- Job: the last bending link of a robot arm. It carries the tool's reducer and the gears that drive it.
- Datum: wrist centre; x toward the tool, y left.
- Fork: cheeks at y = ±33.5, floor at x = −72. The link swings ±120° about y.
- Bend reducer, from the right: Ø62 flange seating at y = −15.5, Ø50 × 4 pilot with O-ring, six M2.5 on Ø56.
- Tool reducer, from the front: Ø65 flange seating at x = 54, Ø50 × 20 pilot with O-ring, twelve M2.5 on Ø57.
- Gear carrier, from the left: Ø40 flange seating at y = 26, Ø24 spigot, four M2.5 on Ø33. It is bedded in silicone sealant, and its screws go in with thread locker.
- The tool reducer brings in a Ø21.4 bevel gear on its rear. The gears run in grease.
- Zeroing: Ø3 gauge pin in the left side at x = z = 17.3; 3 mm gauge under the nose.
- Load: 240 N at x = 76; 37 N m drive peak about y.
- Coolant splash; 400 a year.

Three units enter from three sides and meet in a closed grease chamber. A sand core forms that hollow in A356, and 400 a year suits a pattern. The seats and pilots are then milled, so their positions don't depend on the casting.

The rear is a barrel of 35.5 mm radius round the bending axis, well clear of the fork's floor at 72. The sides are faced to ±32.5, leaving 1 mm to each cheek. The barrel's wall is about 6 mm round the chamber, and 11 mm of metal stands behind the bend reducer's seat for its threads. Round that reducer's flange the wall is under 4 mm and thins to about 1 mm at the rounded edge, but the seat takes the load there. The gear carrier's four holes are drilled 6.9 mm deep into a 6.5 mm wall, so they open into the chamber; the thread locker on their screws seals them.

The thin wall between coolant and grease is milled on both sides. It parts the bend reducer's pocket, which ends at x = 31.3, from the floor of the tool reducer's bore at x = 33.5, and is 2.2 mm thick. The core's Ø47 end stops at x = 35, so a core 1 mm out still leaves 0.5 mm to mill off the floor. A core that ran on to x = 33 would leave a wall of 1.7 mm, and of 0.7 mm if it lay 1 mm out.

The flange load gives 240 × 0.076 = 18 N m about the bending axis, so the drive's 37 N m governs.

A Ø23 way milled 34 mm deep from the nose lets the Ø21.4 gear pass with 0.8 mm a side. Its edge reaches y = −11.5, just where the bend reducer's pilot ends, so the O-ring keeps a whole bore to seal in. A blind hole on the left and a short keyway under the nose take the gauges.

CAD program (CadQuery, mm):

```python
"""Wrist body, drawn from the wrist centre. J5 is its bending axis, J6 the tool's."""

import math
import cadquery as cq

LEFT, RIGHT = 1, -1
DRAFT = 1
STOCK = 1.5  # on machined faces
LEAD = 0.5  # lead-in chamfers
ZERO_KEY = (3, 8)  # width and length of the keyway under the nose, where a gauge zeroes J6
M2_5 = (2.5, 0.45)  # thread and pitch
J5_FLANGE, J5_SEAT, J5_PILOT, J5_LENGTH = 62, 16.5, 50, 20.5
J5_CASE_BOLTS = (56, 6)
J6_SEAT, J6_PILOT, J6_LENGTH = 10, 50, 30
J6_CASE_BOLTS = (57, 12)
J6_FACE = 64  # ahead of the wrist centre
FORK_FACE, FORK_SIDE, FORK_PCD = 32, 32.5, 49
FORK_ZERO = (3, 135)
WRIST_ROWS = [(0, -35.5, 35.5, 34, 12, 12), (10, -35.3, 35.3, 34, 9, 9), (25, -34, 34, 34, 4, 4), (42, -32.7, 32.7, 32.8, 2.2, 2.2), (50, -32.5, 32.5, 32.4, 2, 2), (57, -32.5, 32.5, 32.4, 2, 2)]  # as cast; its sides are faced
WRIST_WALL = 5
GEAR_WAY_D, GEAR_WAY_DEPTH = 23, 34  # milled from the nose; it passes the J6 mitre gear, and leaves the J5 O-ring its bore
CARRIER_NOSE, CARRIER_SEAT, CARRIER_FLANGE, CARRIER_PCD, CARRIER_INNER = 24, 26, 40, 33, 21.5
J6_KEY_R = 31  # floor of the zero keyway under the wrist's nose


def sin(angle):
    return math.sin(math.radians(angle))


def cos(angle):
    return math.cos(math.radians(angle))


def tan(angle):
    return math.tan(math.radians(angle))


def flank(way, y):
    """A plane on the left or right of the wrist, looking outward; its x points back."""
    return cq.Plane((0, way * y, 0), (-1, 0, 0), (0, way, 0))


def even(rows, step):
    """Rows at even steps, on curves that pass through the given ones and never overshoot them."""
    rates = [[(v - u) / (b[0] - a[0]) for u, v in zip(a, b)] for a, b in zip(rows, rows[1:])]
    slopes = [rates[0], *([2 * p * q / (p + q) if p * q > 0 else 0 for p, q in zip(a, b)] for a, b in zip(rates, rates[1:])), rates[-1]]
    first, last = rows[0][0], rows[-1][0]
    count, out = max(round((last - first) / step), 5), []
    for i in range(count + 1):
        s = first + (last - first) * i / count
        k = max(j for j in range(len(rows) - 1) if rows[j][0] <= s)
        h = rows[k + 1][0] - rows[k][0]
        t = (s - rows[k][0]) / h
        out.append([(1 + 2 * t) * (1 - t) ** 2 * a + t * (1 - t) ** 2 * h * p + t * t * (3 - 2 * t) * b + t * t * (t - 1) * h * q for a, b, p, q in zip(rows[k], rows[k + 1], slopes[k], slopes[k + 1])])
    return out


def quarter(centre, deep, wide, n, m):
    """A quarter of a section; it leans in from the parting plane by the draft."""
    lean = deep.normalized() * tan(DRAFT * min(2 * (m - 2), 1))
    shares = [(cos(k * 0.45) ** (2 / n) if k < 200 else 0, sin(k * 0.45) ** (2 / m)) for k in range(201)]
    fine = [centre + (deep - lean * (wide.Length * v)) * u + wide * v for u, v in shares]
    run = [0]
    for a, b in zip(fine, fine[1:]):
        run.append(run[-1] + (b - a).Length)
    points = [fine[0]]
    for k in range(1, 10):
        s = run[-1] * k / 10
        i = max(j for j in range(200) if run[j] <= s)
        points.append(fine[i] + (fine[i + 1] - fine[i]) * ((s - run[i]) / (run[i + 1] - run[i])))
    points.append(fine[-1])
    ways = [way.normalized() * (run[-1] / 10) for way in (wide.normalized() - lean, -deep)]
    return cq.Edge.makeSpline(points, tangents=ways, parameters=list(range(11)), scale=False)


def limb(rows, step):
    """A smooth body along X. Its first row is turned about Y to close that end."""
    sections = []
    for s, low, high, half_width, n, m in even(rows, step):
        centre, deep = cq.Vector(s, 0, (low + high) / 2), cq.Vector(0, 0, (high - low) / 2)
        sections.append([quarter(centre, deep * i, cq.Vector(0, half_width * j, 0), n, m) for i, j in ((1, 1), (-1, 1), (-1, -1), (1, -1))])
    body = cq.Solid.makeLoft([cq.Wire.assembleEdges(edges) for edges in sections])
    left, right = sections[0][0], sections[0][3]
    half_section = cq.Wire.assembleEdges([left, right, cq.Edge.makeLine(left.endPoint(), right.endPoint())])
    barrel = cq.Workplane("YZ").add(half_section).toPending().revolve(180, (0, 0), (-1, 0))
    return cq.Workplane(obj=body).union(barrel)


def rod(place, d, z0, z1):
    return cq.Workplane(place).workplane(offset=min(z0, z1)).circle(d / 2).extrude(abs(z1 - z0))


def turned(points):
    """A body turned about Z from points (r, z)."""
    return cq.Workplane("XZ").polyline(points).close().revolve(360, (0, 0), (0, 1)).val()


def seat_bore(place, d, depth):
    """A bore with a lead-in, from a place on a machined face."""
    bore = turned([(0, -depth), (d / 2, -depth), (d / 2, -LEAD), (d / 2 + LEAD, 0), (d / 2 + LEAD, 1), (0, 1)])
    return cq.Workplane(obj=bore.moved(place.location))


def drilled(place, pcd, start, count, d, depth, pilot, bottom):
    """A ring of blind holes, each with its pilot drill's point."""
    r, core = d / 2, pilot / 2
    cutter = turned([(0, 0), (r, 0), (r, -depth), (core, -depth), (core, -bottom), (0, -bottom - core / tan(70))])
    return (
        cq.Workplane(place)
        .polarArray(pcd / 2, start, 360, count)
        .eachpoint(lambda spot: cutter.moved(spot), useLocalCoordinates=True)
    )


def tapped(place, pcd, start, count, depth):
    d, pitch = M2_5
    return drilled(place, pcd, start, count, d, depth, d - pitch, depth + 2 * pitch)


WRIST_HALF = WRIST_ROWS[0][3]
NOSE_X = J6_FACE - J6_SEAT
NOSE_AT = cq.Plane((NOSE_X, 0, 0), (0, 1, 0), (1, 0, 0))
DRIVE_AT = flank(RIGHT, FORK_FACE)
J5_SEAT_AT = flank(RIGHT, FORK_FACE - J5_SEAT)
CARRIER_AT = flank(LEFT, CARRIER_SEAT)


def wrist_room():
    return (
        rod(flank(LEFT, 0), 2 * (WRIST_ROWS[0][2] - WRIST_WALL - 1), J5_SEAT + 11 - FORK_FACE, CARRIER_SEAT - 6.5)
        .union(rod(flank(RIGHT, 0), J5_PILOT - 2 * STOCK, 0, 10))
        # The J6 bore's core stops short of the milled floor, so that core shift can't thin the wall to the J5 reducer's pocket
        .union(rod(NOSE_AT, J6_PILOT - 2 * STOCK, J6_SEAT - J6_LENGTH - 0.5 + STOCK, 20))
        .union(rod(NOSE_AT, GEAR_WAY_D - 2 * STOCK, -NOSE_X, 0))
        .union(rod(DRIVE_AT, J5_FLANGE - 2 * STOCK, STOCK - J5_SEAT, 20))
        .union(rod(DRIVE_AT, J5_PILOT - 2 * STOCK, -J5_LENGTH - 4, 0))
        .union(rod(flank(LEFT, 0), CARRIER_NOSE - 2 * STOCK, 0, WRIST_HALF + 20))
    )


# A keyway sunk into the nose; it opens downward, and its round end touches J6_KEY_R
key_width, key_depth = ZERO_KEY
key_length = key_width + 6
zero_key = (
    cq.Workplane(NOSE_AT)
    .center(0, -J6_KEY_R - key_length / 2)
    .slot2D(key_length, key_width, 90)
    .extrude(-key_depth)
)

part = (
    limb(WRIST_ROWS, 7)
    .cut(wrist_room())
    .intersect(cq.Workplane("XY").box(120, 2 * FORK_SIDE, 120))
    .cut(zero_key)
    .cut(rod(NOSE_AT, 80, 0, 10))
    .cut(seat_bore(NOSE_AT, J6_PILOT, J6_LENGTH - J6_SEAT + 0.5))
    # Room for the J5 reducer's flange, and the bore that centres it
    .cut(rod(DRIVE_AT, J5_FLANGE + 0.6, -J5_SEAT, 6))
    .cut(seat_bore(J5_SEAT_AT, J5_PILOT, J5_LENGTH - J5_SEAT + 0.5))
    .cut(rod(NOSE_AT, GEAR_WAY_D, -GEAR_WAY_DEPTH, 0))
    .cut(rod(CARRIER_AT, CARRIER_FLANGE + 0.6, 0, 10))
    .cut(seat_bore(CARRIER_AT, CARRIER_NOSE, CARRIER_SEAT - CARRIER_INNER + 2.5))
)

# Case screws of the J5 reducer, the J5 zero pin, the carrier's screws, and case screws of the J6 reducer
zero_d, zero_angle = FORK_ZERO
j5_pcd, j5_count = J5_CASE_BOLTS
j6_pcd, j6_count = J6_CASE_BOLTS
result = (
    part.cut(tapped(J5_SEAT_AT, j5_pcd, 180 / j5_count, j5_count, 6.5))
    .cut(drilled(flank(LEFT, FORK_SIDE), FORK_PCD, zero_angle, 1, zero_d, 5, zero_d - 0.2, 6))
    .cut(tapped(CARRIER_AT, CARRIER_PCD, 45, 4, 6))
    .cut(tapped(NOSE_AT, j6_pcd, 180 / j6_count, j6_count, 6))
)
```
